Design the part that lets a class measure wheel speed on a robot car. It turns with the inner end of the gearmotor's shaft, and a forked light sensor, added by the user, counts it.

- Shaft: 5.5 mm with two flats 3.7 mm apart. It ends 9.25 mm from the gearbox face, and the flats cover the last 8 mm.
- The wheel is 67 mm across and turns with the same shaft at up to 200 rpm. One count may stand for no more than 12 mm of travel.
- A deck lies 11.25 mm above the shaft's axis. It has an opening 19 mm long, fore and aft, from 4 to 10 mm off the gearbox face.

Pupils push it on by hand, and it must neither slip nor rattle. We need 10,000 a year.

One turn of the wheel is 210 mm of travel, so at least 18 counts are needed. Twenty slots give 10.5 mm each.

I mould it in ABS: 10,000 a year pays for a small tool, and the shaft's fit comes out the same every time. The disc is 25 mm across and 2 mm thick, and its top turns inside the deck's opening. Each slot is 3.4 x 1.2 mm, wide enough for a steel blade in the mould, with 1.4 mm of rim outside it.

A boss brings the length to 6.5 mm, so that the disc sits square on the shaft. The bore follows the flats with 0.02 mm of interference. Two small ribs on each flat stand 3.5 mm apart across the bore and crush on the 3.7 mm shaft, which takes up tolerance at a hand's force. A tapered mouth at the boss end guides the shaft in.

The model, in CadQuery:

```python
"""Encoder disc. Twenty slots, for a speed sensor that the kit leaves to its user"""

import math

import cadquery as cq

FIT = 0.02
CRUSH = 0.2
LEAD_IN, LEAD_IN_ANGLE = 1, 35  # at the mouth of a seat
SHAFT_D = 5.5
SHAFT_FLATS = 3.7
DISC_D = 25
DISC_T = 2
DISC_H = 6.5


def double_d(plane, diameter, flats):
    r = diameter / 2
    x = flats / 2
    y = math.sqrt(r**2 - x**2)
    return (
        plane.moveTo(x, -y)
        .lineTo(x, y)
        .threePointArc((0, r), (-x, y))
        .lineTo(-x, -y)
        .threePointArc((0, -r), (x, -y))
        .close()
    )


def shaft_seat():
    """Double-D bore with two crush ribs on each flat."""
    ribs = (
        cq.Workplane("XY")
        .rarray(SHAFT_FLATS - CRUSH + 0.6, 2, 2, 2)
        .circle(0.3)
        .extrude(DISC_H)
    )
    bore = double_d(cq.Workplane("XY"), SHAFT_D - FIT, SHAFT_FLATS - FIT).extrude(DISC_H)
    return bore.cut(ribs)


def seat_mouth():
    diameter, flats = SHAFT_D + LEAD_IN, SHAFT_FLATS + LEAD_IN
    narrowing = 2 * LEAD_IN * math.tan(math.radians(LEAD_IN_ANGLE))
    bottom = double_d(
        cq.Workplane("XY", origin=(0, 0, DISC_H - LEAD_IN)),
        diameter - narrowing,
        flats - narrowing,
    )
    return double_d(bottom.workplane(offset=LEAD_IN), diameter, flats).loft()


hub_r = 4.6 - (4.6 - 4.4) * DISC_T / DISC_H  # where the hub meets the disc

disc = (
    cq.Workplane("XZ")
    .polyline(
        [
            (0, 0),
            (DISC_D / 2, 0),
            (DISC_D / 2, DISC_T),
            (hub_r, DISC_T),
            (4.4, DISC_H),
            (0, DISC_H),
        ]
    )
    .close()
    .revolve(360, (0, 0, 0), (0, 1, 0))
    .edges("%CIRCLE")
    .edges(cq.selectors.RadiusNthSelector(1))
    .fillet(0.8)
)

slots = cq.Workplane("XY").polarArray(9.4, 0, 360, 20).rect(3.4, 1.2).extrude(DISC_H)

result = disc.cut(slots).cut(shaft_seat()).cut(seat_mouth())
```
